This lid closes the dust box of a vacuuming robot and lifts off for emptying. The box is 298 x 84.5 mm outside with 2 mm walls; a 2 mm foam seal lies on its rim, the datum. The box slides lengthwise into a rail whose lips pass 4.25 mm above the rim and reach 6 mm over one long edge and 9 over the other. Dirt arrives through a chimney, 30.5 mm outside, centred 136 mm from the leading end and 54.5 from one long side, its mouth 19.5 below the rim. A filter fills the leading 110 mm and must not be hit by the jet. Suction reaches 15 kPa when the inlet clogs, and the box's long walls then need support at the rim. Beyond the trailing end, 15 mm are free. Make 1,500 a year.

A flat ABS moulding, 2.5 mm thick, covers the box. Its underside stands 1.5 mm above the rim when the foam is squeezed. Uncompressed foam would lift it 0.25 mm too high for the rail's lips, so sliding the box in presses the seal. A bevel on the leading edge lets the lid enter.

At 15 kPa over an 80 mm span the bending stress is 0.75 × 0.015 × (80 / 2.5)² = 11.5 MPa, safe for ABS, though the middle bows by a few millimetres.

Twenty-two pegs, 3 mm across and 7 long, stand just inside the walls, at most 30 mm apart along the long sides. They locate the lid and stop the walls from drawing in.

Over the chimney hangs a half-round hood on the filter's side. It reaches 4 mm below the chimney's mouth, so the jet has to turn away from the filter and drop its grit. A tab 13 mm wide stands out 10 mm at the trailing end to lift the lid by.

CAD program (build123d, mm):

```python
"""Dust lid, drawn in its place in the robot: z = 0 is the floor that the robot drives on, the box's rim lies at z = 123.5, and the leading end is toward +y."""

from build123d import *

DRAFT = 0.6  # on moulded walls
RIB_COVE = 0.8
THIN = 2.5
SEAL_GAP = 1.5
PEG_D = 3
VAC_OUTLET = (62, -20)
OUTLET_WAY = 27
BOX_X = (7.5, 92)
BOX_Y = (-182, 116)
BOX_Z = (76, 123.5)
BOX_WALL = 2
LID_Z = BOX_Z[1] + SEAL_GAP
CHIMNEY_TOP = 104
PEG_PITCH = 30


def outline(*corners):
    """A polygon; a corner (u, v, r) is rounded."""
    with BuildSketch() as sketch:
        Polygon(*[c[:2] for c in corners], align=None)
        for u, v, r in (c for c in corners if len(c) > 2 and c[2]):
            fillet(sketch.vertices().sort_by_distance((u, v, 0))[0], r)
    return sketch.face()


def rect(u0, u1, v0, v1, r=0):
    with BuildSketch() as sketch, Locations(((u0 + u1) / 2, (v0 + v1) / 2)):
        RectangleRounded(abs(u1 - u0), abs(v1 - v0), r) if r else Rectangle(abs(u1 - u0), abs(v1 - v0))
    return sketch.face()


def disc(u, v, d):
    return Pos(u, v) * Face(Wire.make_circle(d / 2))


def prism(sketch, axis, start, end, draft=0):
    """The sketch extruded along an axis from start to end; with draft it narrows toward the end."""
    plane, way = {"x": (Plane.YZ, 1), "y": (Plane.XZ, -1), "z": (Plane.XY, 1)}[axis]
    with BuildPart() as part:
        extrude(sketch if sketch.normal_at().Z > 0 else -sketch, abs(end - start), taper=draft)
    solid = part.solid() if (end - start) * way > 0 else part.solid().mirror(Plane.XY)
    return plane.offset(way * start).location * solid


def pad(sketches, axis, start, end, draft=0, mode=Mode.ADD):
    add([prism(s, axis, start, end, draft) for s in (sketches if isinstance(sketches, list) else [sketches])], mode=mode)


def pocket(sketches, axis, start, end, draft=0):
    pad(sketches, axis, start, end, draft, Mode.SUBTRACT)


def sharp_edges(part, inside=True):
    """The edges at which two faces meet in a sharp inside, or outside, corner."""
    normals = {}
    for face in part.faces():
        for edge in face.edges():
            normals.setdefault(edge, []).append(face.normal_at(edge @ 0.5))
    return ShapeList(edge for edge, (a, *b) in normals.items() if b and a.get_angle(b[0]) > 30 and (a.cross(b[0]).dot(edge % 0.5) < 0) == inside)


def box_plan(inset=0):
    return rect(BOX_X[0] + inset, BOX_X[1] - inset, BOX_Y[0] + inset, BOX_Y[1] - inset, 5.5 - inset)


PEG_INSET = BOX_WALL + PEG_D / 2 + 0.3
BOX_PEGS = [*[(x, y) for x in (BOX_X[0] + PEG_INSET, BOX_X[1] - PEG_INSET) for y in range(BOX_Y[0] + 14, BOX_Y[1], PEG_PITCH)],
            *[(sum(BOX_X) / 2, y) for y in (BOX_Y[0] + PEG_INSET, BOX_Y[1] - PEG_INSET)]]  # they hold the walls against the suction

top, nose, (x, y), low = LID_Z + THIN, BOX_Y[1], VAC_OUTLET, CHIMNEY_TOP - 4
with BuildPart() as part:
    pad([box_plan(0.5), rect(BOX_X[0] + 3, BOX_X[0] + 16, BOX_Y[0] - 10, BOX_Y[0] + 5, 3)], "z", LID_Z, top)
    hood = prism(disc(x, y, OUTLET_WAY + 10.4), "z", LID_Z, low, DRAFT) - prism(disc(x, y, OUTLET_WAY + 6.4), "z", LID_Z, low, -DRAFT)
    add(hood & prism(rect(x - 30, x + 30, y - 4, y + 30), "z", LID_Z, low, DRAFT))  # it turns the jet away from the filter
    fillet(sharp_edges(part), RIB_COVE)
    pad([disc(u, v, PEG_D) for u, v in BOX_PEGS], "z", LID_Z, LID_Z - 7, 3)
    pocket(outline((nose - 6, top), (nose, top), (nose, top - 1.5)), "x", *BOX_X)  # the rail's lips press it down on its seal

result = part.part
```
